Please design the dust cover of a record player; we need 50,000 a year. The user must see the record through it.

Datum: the hinge axis, cover shut.
- The rim rests on a wooden frame 1 mm below the axis. The frame is 435 mm wide and ends 328 mm in front.
- Two hinge arms, centred 202.1 mm left and right, each offer an upright tongue 5.4 mm wide. It lies 1.8 to 7.4 mm in front of the axis and rises from a shoulder at 7 mm to 16.4 mm. The arms' bodies, 10.2 mm wide, fill the space below the shoulder from 9 mm in front to behind the axis.
- A fixed rail 393.4 mm wide crosses the rear edge, up to 18 mm high. Behind it a step of the same width, 8.3 mm high, runs to 23.7 mm behind the axis; the open cover stops on it.
- Inside, the record reaches 314 mm in front, and the arm stands 52 mm high.
- Nothing may rise above 88 mm.

The cover lifts off for cleaning and opens 65°.

The cover has to be clear, light and shaped to lift off its hinges. Smoked polystyrene, injection-moulded in one piece, gives that at this volume. A 2.5 mm wall all round keeps it to about 0.6 kg, which the hinges must hold.

The shell is 415 mm wide, 323 mm deep and 68 mm high. That leaves about 5 mm in front of the record and 12 mm over the arm. The walls lean 1° so that it leaves the mould, and the top edges are rounded at 2 mm.

Each rear corner has a socket of 5.6 by 5.8 mm, straight for 10 mm, so the tongue has 0.1 mm on each side and the cover stands on the shoulder. Above that the socket tapers and runs on to the top, which avoids a thick lump. The rear wall is cut away to 21 mm, 3 mm over the rail, and the edge of this cut meets the step behind the rail at 65°. A ledge on each side, 38 mm long and 3 mm proud, gives the fingers a hold. Its underside is 12 mm above the rim: at the rim the ledge would lie on the frame, which reaches 7 mm further out, with no room for a fingertip beneath. The mould's parting line steps up to this underside, and the outside of the wall below it leans 1° the other way. A central gate fills the large top evenly.

The model, in FreeCAD:

```python
"""Cover."""

import math

import FreeCAD as App
import Part
from FreeCAD import Vector

WIDTH = 435
TOP = 61
WALL = 2.5
DECK_X = 197
HINGE_Z = 62
COVER_X, COVER_L, COVER_H, COVER_R, COVER_NOTCH = 207.5, 323, 68, 4, 21
SOCKET_X, SOCKET_Y, SOCKET_Z = (199.3, 204.9), (-7.5, -1.7), (7, 17)
RIM = TOP - HINGE_Z
HINGE_ROOM = [(SOCKET_Y[0] - 4, RIM), (SOCKET_Y[0] - 2.5, SOCKET_Z[0]), (2, SOCKET_Z[0]), (3, RIM)]
COVER_CUT = [(-DECK_X - 1.5, RIM), (-DECK_X, COVER_NOTCH), (DECK_X, COVER_NOTCH), (DECK_X + 1.5, RIM)]  # for the deck's rail


def prism(points, direction):
    return Part.Face(Part.makePolygon(points + points[:1])).extrude(direction)


def tapered_box(x0, x1, y0, y1, z, height, taper_x, taper_y):
    dx = height * math.tan(math.radians(taper_x))
    dy = height * math.tan(math.radians(taper_y))
    # a wedge narrows along Y, so it is turned up to Z
    wedge = Part.makeWedge(
        x0, z, -y1, -y1 + dy, x0 + dx,
        x1, z + height, -y0, -y0 - dy, x1 - dx,
    )
    wedge.rotate(Vector(0, 0, 0), Vector(1, 0, 0), 90)
    return wedge


def block(height, inset=0):
    x, r = COVER_X - inset, COVER_R - inset
    y0, y1 = 1 - COVER_L + inset, 1 - inset
    r_top = r - height * math.tan(math.radians(1))
    parts = [tapered_box(r - x, x - r, y0, y1, RIM, height, 0, 1)]
    for cx, cy, angle in [
        (x - r, y1 - r, 0),
        (r - x, y1 - r, 90),
        (r - x, y0 + r, 180),
        (x - r, y0 + r, 270),
    ]:
        centre = Vector(cx, cy, RIM)
        corner = Part.makeCone(r, r_top, height, centre, Vector(0, 0, 1), 90)
        corner.rotate(centre, Vector(0, 0, 1), angle)
        parts.append(corner)
    sides = tapered_box(-x, x, y0 + r, y1 - r, RIM, height, 1, 0)
    return sides.multiFuse(parts).removeSplitter()


(x0, x1), (y0, y1), (z0, z1), top = SOCKET_X, SOCKET_Y, SOCKET_Z, RIM + COVER_H

cover = block(COVER_H)
top_face = max(cover.Faces, key=lambda face: face.CenterOfMass.z)
cover = cover.makeFillet(2, top_face.Edges)
cover = cover.cut(block(COVER_H - WALL, WALL))

# corner sockets, widening towards the top
socket_h = top - WALL - z0
draft = socket_h * math.tan(math.radians(0.6))
sockets = [
    tapered_box(left, right, y0 - 2.2 + draft, y1 + 1 - draft, z0, socket_h, -0.6, -0.6)
    for left, right in [
        (x0 - 2.2 + draft, x1 + 1 - draft),
        (-x1 - 1 + draft, -x0 + 2.2 - draft),
    ]
]
cover = cover.multiFuse(sockets).removeSplitter()
for left, right in [(x0, x1), (-x1, -x0)]:
    socket_mouth = Part.makeBox(right - left, y1 - y0, z1 - z0, Vector(left, y0, z0))
    socket_bore = tapered_box(left, right, y0, y1, z1, top - WALL - z1, 0.8, 0.8)
    cover = cover.cut(socket_mouth).cut(socket_bore)

# finger ledge, with room for a fingertip over the frame
# the mould parts at its underside, so the wall below leans 1 degree the other way
ledge_z = RIM + 12
ledge_section = [
    (COVER_X - 1, RIM),
    (COVER_X + 0.1, RIM),
    (COVER_X + 0.31, ledge_z),
    (COVER_X + 3.3, ledge_z),
    (COVER_X + 3.3, ledge_z + WALL),
    (COVER_X - 1, ledge_z + WALL),
]
ledge = prism([Vector(x, 58 - COVER_L, z) for x, z in ledge_section], Vector(0, -38, 0))
cover = cover.multiFuse([ledge, ledge.mirror(Vector(0, 0, 0), Vector(1, 0, 0))]).removeSplitter()

hinge_room = prism([Vector(-WIDTH, y, z) for y, z in HINGE_ROOM], Vector(2 * WIDTH, 0, 0))
rail_notch = prism([Vector(x, 2, z) for x, z in COVER_CUT], Vector(0, -2 - WALL, 0))

result = cover.cut(hinge_room).cut(rail_notch).removeSplitter()
Part.show(result)
```
